Each deck of our variable transformer needs an autotransformer winding for 35 A continuous, 480 a year, cooled by room air at 40 °C.

It goes round an insulated ring core, radii 86 to 161 mm, with 0.00286 m² of iron. The ring is 64 mm high under the brush track and 53 mm inside radius 107 mm. At its outer corners 265 teeth, 0.9 mm wide, stand 1.256° apart from radius 155 mm outward, one between each two turns.

The supply is 240 V, 50 or 60 Hz. Reconnected, the deck must reach at least 250 V. Keep steps under 2 V and the iron under 1.7 T.

Two brushes with tongues 3 mm wide run between radii 122 and 154 mm. They must always touch a turn and never three. The track is ground 0.3 mm.

Three M6 studs (tap, line, common) stand 185 mm in front of the axis and 22 mm above the core's middle, 170, 120 and 70 mm to the left.

The teeth set 266 turns, and at 0.9 mm wide leave 2.5 mm between them at radius 155 mm. Enamelled copper strip of 2.24 × 4.5 mm, wound on edge, is 2.34 mm thick. But the teeth stand inside its 9 mm bend, where its inner edge is shortened by 20% and swells by about 12%, to 2.24 × 1.12 + 0.1 = 2.61 mm. That is 0.1 mm too thick, so the designer of the ring's insulation is asked for teeth 0.7 mm wide before it is moulded: they leave 2.7 mm, and 0.1 mm of play. Each turn is wound against the same side of its gap, so that this play doesn't alter the pitch. The model below draws only the winding, not the teeth. The strip carries 35/10.1 = 3.5 A/mm², and 3.7 where the track is ground.

At radius 122 mm the turns are 2.67 mm apart, so a tongue would touch three only above 2 × 2.67 − 2.24 = 3.1 mm. The widest gap, 1.1 mm, can't lose a 3 mm tongue.

The tap is at turn 228. Fed there, the top gives 240 × 266/228 = 280 V in steps of 1.05 V, with 240/(4.44 × 50 × 228 × 0.00286) = 1.66 T at 50 Hz.

Toward the bore the turns lie in two layers, lower than the track, so grinding misses them. A lapped joint would not fit between the teeth. So the coil is wound in two lengths whose four ends run on to the studs, two of them to the tap. Glass tape round bore and rim keeps the end turns from spreading.

CAD program (CadQuery, mm):

```python
"""Winding. Wound from the line stud to the tap stud, and from there to the common stud: its four ends are the leads, so that nothing is joined on the coil.
The tapes run on across the unwound gap, and keep the end turns from spreading.
The origin is the core's middle. SEAT_Z, COIL_Z, STUD_Z, START_Z and FINISH_Z are heights above the underside of the deck's base, which lies 58 below it."""

import math

import cadquery as cq

HEXAGON = {4: (7, 2.8, 3.2), 5: (8, 3.5, 4.7), 6: (10, 4, 5.2), 8: (13, 5.3, 6.8), 10: (16, 6.4, 8.4), 12: (18, 7.5, 10.8)}  # flats, head, nut
CRIMP = {(5, 10): (10, 16), (8, 10): (14, 20), (6, 16): (11, 20), (6, 25): (12, 25)}  # DIN 46234 lugs by stud and mm2: the tongue's width, and from its hole to the barrel's end
BARREL = {10: (6.7, 8), 16: (8.2, 10), 25: (10.5, 11)}  # across, long
CRIMP_Z = {10: 3.5, 16: 4.2, 25: 5.4}
PAD_T = 3
SEAT_Z = 18.5
CORE_R, CORE_H = (90, 157), 45  # 1.66 T at 280 V and 50 Hz
TURNS, SECTOR_TURNS, TAP_TURN, WIRE = 266, 14, 228, (2.24, 4.5)  # strip on edge, 2.34 over its enamel: one layer has room outside radius 107
FORM_WALL, FORM_FLOOR, FORM_PLAY, FORM_CORNER = 3, 4, 0.5, 2 * WIRE[1]  # the corners stretch the enamel by 20%, and swell the strip's inner edge to 2.61 over its enamel
TRACK_R, TRACK_RISE, TRACK_RAMP = 121, WIRE[1] + 1, 14  # every other turn runs down the ramp, so that two layers lie lower than the track
TRACK_STOCK = 0.3  # ground off the turns and their resin bed
TRACK_BED_R = (121.5, 154.5)
WOUND_ARC = 334
TIE = (1, 16)
FORM_R = (CORE_R[0] - FORM_WALL - 2 * FORM_PLAY, CORE_R[1] + FORM_WALL + 2 * FORM_PLAY)
COIL_R = (FORM_R[0] - 2 * WIRE[1], FORM_R[1] + WIRE[1])
COIL_H = CORE_H + 2 * (FORM_FLOOR + TRACK_RISE + WIRE[1])
COIL_Z = SEAT_Z + PAD_T + COIL_H / 2
COMMON_ANGLE, TURN_ANGLE = 90 - WOUND_ARC / 2, WOUND_ARC / TURNS
BOARD_Y = -190
STUD_Z = 80
LEAD_Y = BOARD_Y + HEXAGON[6][2]  # the lugs bear on the stud's own nut, which stands on the board
STUD_X = {"tap": -170, "line": -120, "common": -70}
LEAD_TURNS = {"tap": TAP_TURN, "line": TURNS, "common": 1}
LUG_SIZE = {"tap": 25, "line": 16, "common": 16}
START_Z, FINISH_Z = 34, 47  # where the winding's tails leave its rim, and pass each other


def outline(half):
    """A closed outline from its upper half [(r, z, corner), ...]; the third number rounds that corner."""
    points = half + [(r, -h, c) for r, h, c in half[::-1]]
    sketch = cq.Sketch().polygon([p[:2] for p in points + points[:1]])
    for r, h, c in points:
        if c:
            sketch = sketch.reset().vertices(cq.selectors.NearestToPointSelector((r, h, 0))).fillet(c)
    return cq.Workplane("XZ").placeSketch(sketch.reset())


def around(part, start, step, count):
    """Copies of the part, turned about the coil's axis."""
    shape = part.val()
    return cq.Workplane("XY").polarArray(0, start, step, count, fill=False).eachpoint(lambda loc: shape.moved(loc))


def coil_end(inner, outer, low, high, corner):
    """The upper edge of a section through the coil, from outside in: high under the track, low toward the bore."""
    return [(outer, high, corner[1]), (TRACK_R, high, 0), (TRACK_R - TRACK_RAMP, low, 0), (inner, low, corner[0])]


def coil_tapes(angle, arc):
    """The two bands of glass tape that bind the turns."""
    return (
        cq.Workplane("XZ")
        .pushPoints([(FORM_R[0] - WIRE[1], 0), (COIL_R[1], 0)])
        .rect(*TIE)
        .revolve(arc, (0, 0, 0), (0, 1, 0))
        .rotate((0, 0, 0), (0, 0, 1), angle)
    )


def coil_sector():
    """The turns lie apart over the raised track and the rim, and in two layers from the foot of the ramp through the bore."""
    low, z, spread, arc = CORE_H / 2 + FORM_FLOOR, COIL_H / 2, TRACK_BED_R[0], SECTOR_TURNS * TURN_ANGLE
    root, rim = (TRACK_R + spread) / 2, COIL_R[1]
    bore = outline(coil_end(COIL_R[0], spread, low + 2 * WIRE[1], z, (FORM_CORNER + 2 * WIRE[1], 0)))
    form = outline(coil_end(*FORM_R, low, low + TRACK_RISE, (FORM_CORNER, 0)))
    strip = outline([
        (rim, z, FORM_CORNER + WIRE[1]),
        (root, z, 0),
        (root, z - WIRE[1], 0),
        (rim - WIRE[1], z - WIRE[1], FORM_CORNER),
    ])
    turn = strip.extrude(WIRE[0] / 2, both=True)
    ground = cq.Workplane("XY", origin=(0, 0, z - TRACK_STOCK)).rect(4 * rim, 4 * rim).extrude(COIL_H)
    return (
        bore.revolve(arc, (0, 0, 0), (0, 1, 0))
        .cut(form.revolve(arc, (0, 0, 0), (0, 1, 0)))
        .union(around(turn, TURN_ANGLE / 2, TURN_ANGLE, SECTOR_TURNS))
        .union(coil_tapes(0, arc))
        .cut(ground)
    )


def turn_plane(turn):
    angle = math.radians(COMMON_ANGLE + (turn - 0.5) * TURN_ANGLE)
    return cq.Plane((0, 0, 0), (math.cos(angle), math.sin(angle), 0), (math.sin(angle), -math.cos(angle), 0))


def rounded(points, radii):
    """A path through the points, with a bend of the given radius at each one between its ends."""
    edges, start = [], points[0]
    for a, p, b, r in zip(points, points[1:], points[2:], radii):
        u, v = (a - p).normalized(), (b - p).normalized()
        half = u.getAngle(v) / 2
        near, far = p + u * (r / math.tan(half)), p + v * (r / math.tan(half))
        middle = p + (u + v).normalized() * (r / math.sin(half) - r)
        edges += [cq.Edge.makeLine(start, near), cq.Edge.makeThreePointArc(near, middle, far)]
        start = far
    edges.append(cq.Edge.makeLine(start, points[-1]))
    return cq.Workplane(obj=cq.Wire.assembleEdges(edges))


def coil_tail(name, root, aside=0):
    """The strip runs on from its turn through root [(r, z), ...], outward, flat round to below its stud, and up into the lug."""
    plane, size, on_edge = turn_plane(LEAD_TURNS[name]), LUG_SIZE[name], FORM_CORNER + WIRE[1] / 2
    x, y, z = STUD_X[name] + aside, LEAD_Y + CRIMP_Z[size], root[-1][1]
    knee = min(r for r in (x / plane.xDir.x, y / plane.xDir.y) if r > 0)
    tip = STUD_Z - CRIMP[6, size][1] + BARREL[size][1] - COIL_Z
    points = [*[plane.toWorldCoords(p) for p in (*root, (knee, z))], cq.Vector(x, y, z), cq.Vector(x, y, tip)]
    path = rounded(points, [*[on_edge for _ in root[1:]], WIRE[1], on_edge])
    return (
        cq.Workplane(cq.Plane(points[0], plane.zDir, points[1] - points[0]))
        .rect(*WIRE)
        .sweep(path, transition="transformed")
    )


rim, corner, bottom = COIL_R[1] - WIRE[1] / 2, FORM_R[1] - FORM_CORNER, (WIRE[1] - COIL_H) / 2
start, finish = [(rim, -TIE[1] / 2), (rim, START_Z - COIL_Z)], [(rim, bottom + rim - corner), (rim, FINISH_Z - COIL_Z)]

sectors = around(coil_sector(), COMMON_ANGLE, SECTOR_TURNS * TURN_ANGLE, TURNS // SECTOR_TURNS)
tap_gap = (
    cq.Workplane(turn_plane(TAP_TURN))
    .center(corner + COIL_H / 2, -TIE[1] / 2 - TIE[0] - COIL_H / 2)
    .rect(COIL_H, COIL_H)
    .extrude(0.6 * WIRE[0], both=True)
)
tails = (
    coil_tail("line", start)
    .add(coil_tail("tap", [(corner - TIE[0], bottom)], -WIRE[0] / 2))
    .add(coil_tail("tap", start, WIRE[0] / 2))
    .add(coil_tail("common", finish))
)
winding = (
    coil_tapes(COMMON_ANGLE + WOUND_ARC, 360 - WOUND_ARC)
    .union(sectors, clean=False)
    .cut(tap_gap, clean=False)
    .union(tails)
)

result = winding
```
